Under a swinging guard, foil packs of 49 mm diameter and up to 1 kg fall through a slot 84 mm wide and 450 mm long, and the guard's underside must be closed in front of that slot and round its left end, while steering packs into it. What closes it is welded to the guard, which is of 2 mm stainless steel 304. With x = 0 at the slot's right end and y = 0 on its centre line, the guard's outer faces are at x = -487 and y = -290; right of x = -155 it widens, with its front inner face at y = -323, and a rear floor begins at y = +46. A safety sensor bar, 24 mm wide, hangs below along the slot's front edge on M4 screws at x = -420 and -30, y = -60; the place is wiped often, and 20 sets are built yearly.

The floor has to close an odd outline, guide soft packs and carry a sensor bar, yet stay light enough to swing with the guard. One piece of 2 mm stainless 304, laser-cut and folded once, does all of it.

Its outline steps forward at x = -155, where the guard widens. At the far end a tongue 34 mm wide runs back to y = +46 and closes the slot's left end against the rear floor.

Along the slot the edge is folded up by 105°. The resulting cheek has a straight leg of 64 mm and leans 15° away from the opening, so it acts as a funnel. Along the slot's front packs meet a rounded bend instead of a cut edge, and the fold stiffens the long free side. The cheek's top edge and both its ends are still cut edges, and so is the tongue's edge across the slot's left end: all of them must be deburred, for the packs and for the hand that wipes there. The bend's outer face defines the slot's edge at y = -42.

Two 5.4 mm holes take press-in M4 nuts for the sensor bar. The nuts go in before the fold is made, since the cheek's top then leans over their centres, and they must be the hardened kind for stainless sheet, as ordinary ones don't bite in 304.

The model, in CadQuery:

```python
"""Front floor. The brief's x = 0, y = 0 is at x = -5, y = 325 here, and the floor's upper face is at z = 1000."""

import math
import cadquery as cq

SHEET = 2
AXIS_Y = 325
COVER_X0 = -162
GUARD_X = -492
GUARD_Y0 = 35
GUARD_Z0 = 1000
DROP_X0 = -455
DROP_X1 = -5
DROP_W = 84
CHEEK_H = 64
CHEEK_ANGLE = 105
CURTAIN_W = 24
CURTAIN_SCREWS = (DROP_X0 + 30, DROP_X1 - 30)


def polar(r, degrees, centre=(0, 0)):
    return centre[0] + r * math.cos(math.radians(degrees)), centre[1] + r * math.sin(math.radians(degrees))


CLINCH_NUTS = {4: (5.4, 7.9, 2), 6: (8.7, 11, 4)}

# Shuts the guard from below, in front of the slot and round its left end
edge, inside = AXIS_Y - DROP_W / 2 - 2 * SHEET, COVER_X0 + SHEET
floor = (
    cq.Workplane("XY", origin=(0, 0, GUARD_Z0))
    .polyline([
        (GUARD_X, GUARD_Y0),
        (inside, GUARD_Y0),
        (inside, SHEET),
        (DROP_X1, SHEET),
        (DROP_X1, edge),
        (DROP_X0 - 3, edge),
        (DROP_X0 - 3, 2 * AXIS_Y - edge),
        (GUARD_X, 2 * AXIS_Y - edge),
    ])
    .close()
    .extrude(-SHEET)
)

# The floor's edge along the slot, folded up into a funnel
inner, outer = ([polar(r, CHEEK_ANGLE * k / 2 - 90, (0, SHEET)) for k in range(3)] for r in (SHEET, 2 * SHEET))
tips = [polar(CHEEK_H, CHEEK_ANGLE, p[2]) for p in (inner, outer)]
cheek = (
    cq.Workplane("YZ", origin=(DROP_X0, edge, GUARD_Z0))
    .moveTo(*inner[0])
    .threePointArc(inner[1], inner[2])
    .lineTo(*tips[0])
    .lineTo(*tips[1])
    .lineTo(*outer[2])
    .threePointArc(outer[1], outer[0])
    .close()
    .extrude(DROP_X1 - DROP_X0)
)

# The holes of the clinch nuts that hold the light curtain
curtain_y = AXIS_Y - (DROP_W / 2 + CURTAIN_W - 6)
holes = (
    cq.Workplane("XY", origin=(0, 0, GUARD_Z0))
    .pushPoints([(x, curtain_y) for x in CURTAIN_SCREWS])
    .circle(CLINCH_NUTS[4][0] / 2)
    .extrude(-SHEET)
)

result = floor.union(cheek).cut(holes)
```
